Closes the underside of a hobby servo and guards the circuit board. Positions run from the case centre, y toward the lead, z up from the finished underside, in mm.

Requirements:
- Meet the case body at z 4, where it measures 19.98 × 40.88 outside with 1.05 walls, and locate on it.
- Pass four 2 mm screws at ±7.6, ±18.1. Their heads, Ø3.8 × 1.66, must not stand below z 0. The body has a Ø4.2 boss round each screw, which reaches down to z 4.
- Clear the board, 15.4 × 35 with its corners cut out to 2.4 from the screw axes, underside at z 4, with soldered legs down to z 2.8. Catch it in a knock.
- Clear two 1.2 wide ribs of the body at y 10.25, one at each side wall.
- Share with the body a notch for a rubber grommet at the +y end: neck 6 wide, z 1.8 to 4.8. Its inner flange is 8.2 wide, 1.5 thick and starts at z 1.35.
- Keep dust out. 200,000 a year.

A shallow tray with a locating lip suits injection moulding in ABS, parted at the small bevel along the seam.

The floor is 1.3 mm thick, which leaves 1.5 mm under the soldered legs. The lip is 0.9 mm wide and 0.8 mm high and enters the body with 0.03 mm of play per side. It breaks off at the screws, the two ribs and the grommet.

Each corner has an open notch 1.8 mm deep, so the screw heads sit 0.14 mm above the underside and press on 2.2 mm of solid plastic. Round the screws, ledges rise to z 3.7. They stay 0.3 mm clear of the board and catch it only in a knock.

A pocket 8.5 mm wide takes the grommet's inner flange and leaves the 1.05 mm end wall standing in front of it, so a pull on the lead bears on the wall.

CAD program (CadQuery, mm):

```python
"""Bottom cover."""

import math
import cadquery as cq

CASE_W = 19.6
CASE_L = 40.5
CORNER_R = 1.2
SEAM_LOW = 4
SEAM_BEVEL = 0.25
SEAM_HIGH = 24
DRAFT = 0.55
BOSS_DRAFT = 1
WALL = 1.05
FLOOR = 1.3
LIP_W, LIP_H, LIP_PLAY, LIP_BREAK = 0.9, 0.8, 0.03, 8.5  # locating lip, and its gap at the grommet
LEAD_IN = 0.3
FLARE = (SEAM_HIGH - SEAM_LOW) * math.tan(math.radians(DRAFT))
BASE_W, BASE_L, BASE_R = CASE_W + 2 * FLARE, CASE_L + 2 * FLARE, CORNER_R + FLARE
EDGE_R = 0.5
FOOT_R = 1.3
INNER_RIB = 1.2
SCREW_X, SCREW_Y = 7.6, 18.1
SCREW_HOLE = 2.2
NOTCH_R, NOTCH_H = 2.2, 1.8
POST_R, LEDGE_R = 2.1, 3.2  # screw bosses of the case and of the cover
CORNER_FREE = 2.4  # lips and board keep this far from a screw's axis
SCREWS = [(sx * SCREW_X, sy * SCREW_Y) for sx in (-1, 1) for sy in (-1, 1)]
OUT_Y = CASE_L / 2 - 10
BOARD_PLAY = 0.3
LEAD_Z = 3.3  # under the board, and so low that the servo tilts into the standard 41.5 x 20.5 opening
NECK_W, NECK_H, NECK_L, NECK_DRAFT = 6, 3, WALL + 0.05, 3
ANCHOR_T = 1.5
UP = (True, True, False)


def under(z):
    """A sketch plane at height z, looking down, with y as in the case."""
    return cq.Plane(origin=(0, 0, z), xDir=(-1, 0, 0), normal=(0, 0, -1))


def lip(width, length, z):
    """The locating lip, standing at height z, that enters a case of this outer size; it stops short of the screw bosses."""
    inset = 2 * (WALL + LIP_PLAY)
    corners = (
        cq.Workplane(origin=(0, 0, z))
        .pushPoints(SCREWS)
        .rect(2 * CORNER_FREE, 2 * CORNER_FREE)
        .extrude(LIP_H)
    )
    return (
        cq.Workplane(origin=(0, 0, z))
        .rect(width - inset, length - inset)
        .rect(width - inset - 2 * LIP_W, length - inset - 2 * LIP_W)
        .extrude(LIP_H)
        .faces(">Z")
        .edges()
        .chamfer(LEAD_IN)
        .cut(corners)
    )


def neck_outline(height):
    """The grommet's neck and its notch, about the lead: widest at the seam."""
    seam, lean = SEAM_LOW - LEAD_Z, math.tan(math.radians(NECK_DRAFT))
    side = [(NECK_W / 2 - abs(z - seam) * lean, z) for z in (-height / 2, seam, height / 2)]
    return side + [(-x, z) for x, z in reversed(side)]


def grommet_notch():
    """A cutter for the notch that the middle case and the cover share"""
    return (
        cq.Workplane("XZ", origin=(0, BASE_L / 2, LEAD_Z))
        .polyline(neck_outline(NECK_H))
        .close()
        .extrude(NECK_L + WALL / 2, both=True)
    )


def tray():
    """The hollow of the bottom cover."""
    inset, depth = 2 * (WALL + LIP_PLAY + LIP_W), SEAM_LOW - FLOOR
    floor = cq.Workplane(origin=(0, 0, FLOOR))
    ledge = cq.Solid.makeCone(
        LEDGE_R + depth * math.tan(math.radians(BOSS_DRAFT)), LEDGE_R, depth - BOARD_PLAY
    )
    ledges = floor.pushPoints(SCREWS).eachpoint(lambda loc: ledge.moved(loc))
    posts = (
        cq.Workplane(origin=(0, 0, FLOOR))
        .pushPoints(SCREWS)
        .circle(POST_R)
        .extrude(depth)
    )
    # pocket for the grommet's flange
    pocket = cq.Workplane(origin=(0, BASE_L / 2 - WALL - 2 * ANCHOR_T, FLOOR)).box(
        LIP_BREAK, 2 * ANCHOR_T, depth, centered=(True, False, False)
    )
    return (
        cq.Workplane(origin=(0, 0, FLOOR))
        .box(BASE_W - inset, BASE_L - inset, depth, centered=UP)
        .faces("<Z")
        .edges()
        .fillet(EDGE_R)
        .cut(ledges)
        .cut(posts)
        .union(pocket)
    )


cover = (
    cq.Workplane(under(SEAM_LOW))
    .placeSketch(cq.Sketch().rect(BASE_W, BASE_L).vertices().fillet(BASE_R))
    .extrude(SEAM_LOW, taper=BOSS_DRAFT)
    .faces("<Z")
    .edges()
    .fillet(FOOT_R)
    .faces(">Z")
    .edges()
    .chamfer(SEAM_BEVEL)
)

# Tray, with a ledge in each corner that catches the board in a knock
cover = cover.cut(tray())

# Lip for the middle case, broken at the grommet and at the ribs that guide the board
cover = (
    cover.union(lip(BASE_W, BASE_L, SEAM_LOW))
    .cut(
        cq.Workplane(origin=(0, CASE_L / 2, SEAM_LOW)).box(LIP_BREAK, LIP_BREAK, LIP_H, centered=UP)
    )
    .cut(
        cq.Workplane(origin=(0, OUT_Y, SEAM_LOW)).box(
            BASE_W, INNER_RIB + 2 * LEAD_IN, LIP_H, centered=UP
        )
    )
    .cut(grommet_notch())
)

# Open corner notches for the screw heads
notches = (
    cq.Workplane()
    .pushPoints([(x + math.copysign(NOTCH_R, x), y + math.copysign(NOTCH_R, y)) for x, y in SCREWS])
    .rect(4 * NOTCH_R, 4 * NOTCH_R)
    .extrude(NOTCH_H)
    .edges("|Z")
    .fillet(NOTCH_R)
)
screw_holes = (
    cq.Workplane(origin=(0, 0, NOTCH_H))
    .pushPoints(SCREWS)
    .circle(SCREW_HOLE / 2)
    .extrude(SEAM_LOW - NOTCH_H)
)
cover = cover.cut(notches).cut(screw_holes)

result = cover
```
